- Joins a robot's round wrist housing to the drive that pitches it.
- Datum: the drive's axis, and the face towards the drive (z = 0). The forearm lies 2 mm behind that face.
- Drive output: Ø35 pilot, 1.5 mm high; six M3 screws on a 29 mm circle, heads Ø5.7, put in from the wrist's side; a Ø2.5 dowel on that circle, at -30° from x, midway between two screws.
- Wrist housing: a Ø76 cylinder, its axis along y at z = 50. Its M3 threads point at the drive from (±25.5, ±25.5) and begin at z = 24.5. It has a Ø3 dowel hole at (0, 30), 4 mm deep.
- The housing's screws must be reached from the drive's side, since the housing hides the other. The forearm has four Ø6 holes for this, in line with the screws when the tool points down.
- A loose Ø2.5 pin enters from z = 0, 36 mm off the axis and 70° round from x towards y, to mark zero.
- Loads: 19 N m about the axis; 140 N at the tool, at y = 60, z = 50.
- 300 wanted yearly.

A flat pad would touch the Ø76 housing along one line only. I cut a cylindrical saddle into the mount, so the housing is cradled and the screws only clamp.

It is an Ø80 disc, 26 mm high, turned from 6061 bar. A ball mill then cuts the saddle of 38 mm radius, which leaves 12 mm at its lowest point. The cradle is 14 mm deep, enough to take in the four screws at ±25.5. Their heads sink 4.5 mm into the drive's side, clear of the forearm, and M3 x 25 screws reach 5 mm into the housing's threads.

A Ø38 pocket in the middle gives the output screws' heads their room. It leaves a 6 mm floor, of which they grip 4.5 after the pilot recess. One Ø3 dowel at y = 30 keeps the housing from sliding or turning in the cradle. The part is anodised.

CAD program (CadQuery, mm):

```python
"""Wrist mount."""

import math
import cadquery as cq

UPPER_Y = -50                                # where the mount's face towards the drive lies, off the robot's middle plane
FIT = 0.04
LEAD = 0.3
SLIP = 0.03                                  # a dowel is tight in one piece, and its hole in the next is reamed so much over
CLEARANCE = {2: 2.4, 2.5: 2.9, 3: 3.4, 4: 4.5, 5: 5.5, 6: 6.6}
WRIST_R = 38
MOUNT_R, MOUNT_H = 40, 26
A4_ZERO_R, A4_ZERO_ANGLE = 36, 20
MOUNT_SCREW = 25.5
MOUNT_SEAT = 4.5
MOUNT_POCKET_R = 19
MOUNT_DOWEL = 30

# the small drive
DOWEL_D = 2.5
SEAL_D = 35
OUT_R = 14.5
OUT_SCREW = 3

PILOT_H, GRIP = 1.5, 4.5                     # output's pilot in the next link; link under the output screws
OUT_DOWEL_ANGLE = 30
HEAD_Z = PILOT_H + GRIP


def polar(r, angle):
    return r * math.cos(math.radians(angle)), r * math.sin(math.radians(angle))


def slope(height, angle):
    return height * math.tan(math.radians(angle))


def ream(d, depth, blind=False):
    """Cutter for a reamed hole with a lead, entered at the origin and running up."""
    r, core = d / 2, round(d - 0.2, 1) / 2
    corners = [(0, -0.1), (r + LEAD + 0.1, -0.1), (r, LEAD), (r, depth)]
    if blind:
        corners += [(core, depth), (core, depth + 0.6), (0, depth + 0.6 + slope(core, 31))]
    else:
        corners += [(0, depth)]
    return cq.Workplane("XZ").polyline(corners).close().revolve(360, (0, 0), (0, 1))


def zero_hole(depth):
    """Each axis has two of these, in line when it stands at zero. A loose pin goes through both while a new drive learns its encoder's offset"""
    return ream(DOWEL_D, depth, blind=True)


MOUNT_AXIS_Z = -UPPER_Y                      # puts the tool axis in the robot's middle plane
MOUNT_FLOOR = MOUNT_AXIS_Z - WRIST_R

# body, with the output's pilot below and the pocket for the screw heads above
mount = (
    cq.Workplane("XY")
    .circle(MOUNT_R)
    .extrude(MOUNT_H)
    .faces("<Z").edges().chamfer(0.5)
    .faces("<Z").workplane(origin=(0, 0, 0))
    .circle((SEAL_D + FIT) / 2)
    .cutBlind(-PILOT_H)
    .faces("<Z").edges(cq.selectors.RadiusNthSelector(0)).chamfer(LEAD)
    .faces(">Z").workplane(origin=(0, 0, MOUNT_H))
    .circle(MOUNT_POCKET_R)
    .cutBlind(-(MOUNT_H - HEAD_Z))
)

# output screws and tube screws
mount = (
    mount
    .faces("<Z").workplane(origin=(0, 0, 0))
    .polarArray(OUT_R, 0, 360, 6)
    .hole(CLEARANCE[OUT_SCREW])
    .faces("<Z").workplane(origin=(0, 0, 0))
    .rarray(2 * MOUNT_SCREW, 2 * MOUNT_SCREW, 2, 2)
    .cboreHole(CLEARANCE[3], 6, MOUNT_SEAT)
)

# output dowel (the output faces down, so its angle counts clockwise here), tube dowel and zero pin
mount = (
    mount
    .cut(ream(DOWEL_D + SLIP, GRIP).translate((*polar(OUT_R, -OUT_DOWEL_ANGLE), PILOT_H)))
    .cut(ream(3, MOUNT_FLOOR + 0.5).translate((0, MOUNT_DOWEL, 0)))
    .cut(zero_hole(5).translate((*polar(A4_ZERO_R, 90 - A4_ZERO_ANGLE), 0)))
)

# seat of the wrist
wrist = (
    cq.Workplane("XZ", origin=(0, 0, MOUNT_AXIS_Z))
    .circle(WRIST_R)
    .extrude(1.5 * MOUNT_R, both=True)
)

result = mount.cut(wrist)
```
